Two 6 mm thick jaw carriers hang from this frame on flat springs in a dark vacuum slit unit at 10⁻⁶ mbar, 60 a year. From the centre of its underside, in mm with x across the slit, it sits in a 96 bore on a 0.5 thick steel baffle, open 24 × 30 round the centre, under four vented M4 screws at (±14.5, ±39), clamps 6 wide springs on a face at x = 11.54, y = 13.3 to 25.3, z = 6.3 (M3 at y = 16.3 and 22.3), and holds a sliding height plate at z = 13 by M3 at (1, 27) and (8, 27), both repeated half a turn round; a 3 key pin hangs at (0, −32). Through it pass an f/6.5 beam from a 3 × 20 slit at z = 10.9 and two 3 posts centred 6.8 to 8.3 along x; the carriers, 2.5 from centre at zero width, may overrun by 0.2, and the cover's 88 bore lip ends at z = 12.

Parallel jaws need parallel spring faces, so both are milled on one solid block of 6061-T6. Black nickel darkens it without the porous film of anodising.

A 3 mm floor leaves 0.3 mm under the carriers. Two necks rise from it to 13 mm. One side of each neck clamps a carrier's springs, and the other, 2.3 mm past the centre, stops the second carrier after its 0.2 mm of overrun.

The window is 5.6 × 26 mm, since the beam is 3 + 10.9/6.5 ≈ 4.7 mm wide at the underside. A cross slot of 20 × 4.4 mm clears the posts, which reach 9.8 mm from the centre.

The M4 heads sit in counterbores 9 mm deep, below the height plates. The top 1.5 mm is cut back to 87 mm across to enter the cover's lip. Screw and pin holes run right through, to trap no gas, but the baffle covers the lower ends of the four M3 holes for the height plates, which alone would trap gas under their screws. So a groove in the underside, 2 mm wide and 1 mm deep, joins the two holes of each plate and runs out at the frame's side. It leaves 2 mm of floor above it. Fine lines on top show the plates' positions.

The model, in CadQuery:

```python
"""Frame."""

import cadquery as cq

PRESS = 0.02
REAM_STOCK = 0.2
CLEAR = {1.6: 2.1, 3: 3.4, 4: 4.5, 6: 7}  # clearance holes by screw size
HEAD_ROOM = {3: 6, 4: 7.5, 6: 10.8}
SCORE_DEPTH = 0.15
FRONT_BORE = 96
REGISTER_PLAY = 0.1
SLIT = 1.08
SLIT_HEIGHT = 20
JAW_L = 26
FRAME_W, FRAME_T, FLOOR_T, CORNER_R, RIM_D, RIM_DEPTH = 40, 13, 3, 3, 87, 1.5
WINDOW, POST_SLOT = (26, 5.6), (20, 4.4)
FRAME_SCREWS = [(x, y) for x in (14.5, -14.5) for y in (39, -39)]
GRIP = 4  # metal under the heads of the vented screws
CARRIER_X, CARRIER_BACK, STAGE_T, STAGE_GAP, OVER_TRAVEL = 2.5, 11, 6, 0.3, 0.2
LEAF_CLAMP_L = 12
PIN_D = 3
KEY_Y = -32
KEY_IN = 6
PLATE_L = 31
PLATE_SCREWS = [(1, 27), (8, 27)]
VENT_W, VENT_DEPTH = 2, 1  # grooves in the underside, as the baffle covers the plate screws' holes
LEAF_X, LEAF_Y = SLIT / 2 + CARRIER_BACK, JAW_L / 2 + STAGE_GAP  # the leaves stand straight at this width, and are free to y = +-LEAF_Y
LEAF_END, STOP_X = LEAF_Y + LEAF_CLAMP_L, CARRIER_X - OVER_TRAVEL
LEAF_SCREWS = [LEAF_Y + LEAF_CLAMP_L / 4, LEAF_END - LEAF_CLAMP_L / 4]
STAGE_H = FLOOR_T + STAGE_GAP + STAGE_T / 2
SCALE_W = 2
LIP_D = FRONT_BORE - REGISTER_PLAY


def turned(*corners):
    return cq.Workplane("XZ").polyline([(d / 2, z) for d, z in corners]).close().revolve(360, (0, 0, 0), (0, 1, 0))


def score(body, height, lines):
    """Engraves fine vee lines in a face."""
    width = 2.1 * SCORE_DEPTH
    grooves = cq.Workplane("XY", origin=(0, 0, height))
    for (x0, y), (x1, _) in lines:
        grooves = grooves.moveTo((x0 + x1) / 2, y).slot2D(abs(x1 - x0) + width, width)
    return body.cut(grooves.extrude(-SCORE_DEPTH, taper=45))


HEIGHT_SCALE = [[(s * SCALE_W, s * (PLATE_L + n)), (s * SCALE_W * (2 if n % 5 else 3), s * (PLATE_L + n))]
                for s in (1, -1) for n in range(SLIT_HEIGHT // 2 + 1)]


def frame_land():
    """One side of its neck is the root of a stage, the other is the inner stop of the second."""
    x, y, end = FRAME_W / 2 + 1, LEAF_END + CORNER_R, FRONT_BORE / 2 + 1
    land = (
        cq.Workplane("XY")
        .polyline([(-STOP_X, LEAF_Y), (LEAF_X, LEAF_Y), (LEAF_X, y), (x, y), (x, end), (-x, end), (-x, y), (-STOP_X, y)])
        .close()
        .extrude(FRAME_T)
        .edges("|Z")
        .edges(cq.selectors.BoxSelector((-STOP_X - 1, y - 1, 0), (LEAF_X + 1, y + 1, FRAME_T)))
        .fillet(CORNER_R)
    )
    leaf_holes = (
        cq.Workplane("YZ", origin=(-STOP_X, 0, 0))
        .pushPoints([(y, STAGE_H) for y in LEAF_SCREWS])
        .circle(3 / 2)
        .extrude(LEAF_X + STOP_X)
    )
    return land.cut(leaf_holes)


land = frame_land()
frame = (
    cq.Workplane("XY")
    .box(FRAME_W, FRONT_BORE, FLOOR_T, centered=(True, True, False))
    .union(land)
    .union(land.rotate((0, 0, 0), (0, 0, 1), 180))
    .intersect(cq.Workplane("XY").box(FRAME_W, FRONT_BORE, FRAME_T, centered=(True, True, False)))
    .intersect(turned((0, 0), (LIP_D - 1, 0), (LIP_D, 0.5), (LIP_D, FRAME_T - RIM_DEPTH), (RIM_D, FRAME_T - RIM_DEPTH),
                      (RIM_D, FRAME_T), (0, FRAME_T)))
    .cut(cq.Workplane("XY").slot2D(*WINDOW, 90).extrude(FLOOR_T))
    .cut(cq.Workplane("XY").slot2D(*POST_SLOT).extrude(FLOOR_T))
)
frame = (
    frame.faces(">Z")
    .workplane(origin=(0, 0, FRAME_T))
    .pushPoints(FRAME_SCREWS)
    .cboreHole(CLEAR[4], HEAD_ROOM[4], FRAME_T - GRIP)
    .pushPoints([(s * x, s * y) for s in (1, -1) for x, y in PLATE_SCREWS])
    .hole(3)
)
key = cq.Workplane("XY", origin=(0, KEY_Y, 0))
frame = (
    frame
    .cut(key.circle((PIN_D - PRESS) / 2).extrude(KEY_IN))
    .cut(cq.Workplane("XY", origin=(0, KEY_Y, 0)).circle((PIN_D - REAM_STOCK) / 2).extrude(FRAME_T))
)
vent = cq.Workplane("XY", origin=(*PLATE_SCREWS[0], 0)).box(FRAME_W / 2, VENT_W, VENT_DEPTH, centered=(False, True, False))
frame = frame.cut(vent).cut(vent.rotate((0, 0, 0), (0, 0, 1), 180))
frame = score(frame, FRAME_T, HEIGHT_SCALE)

result = frame
```
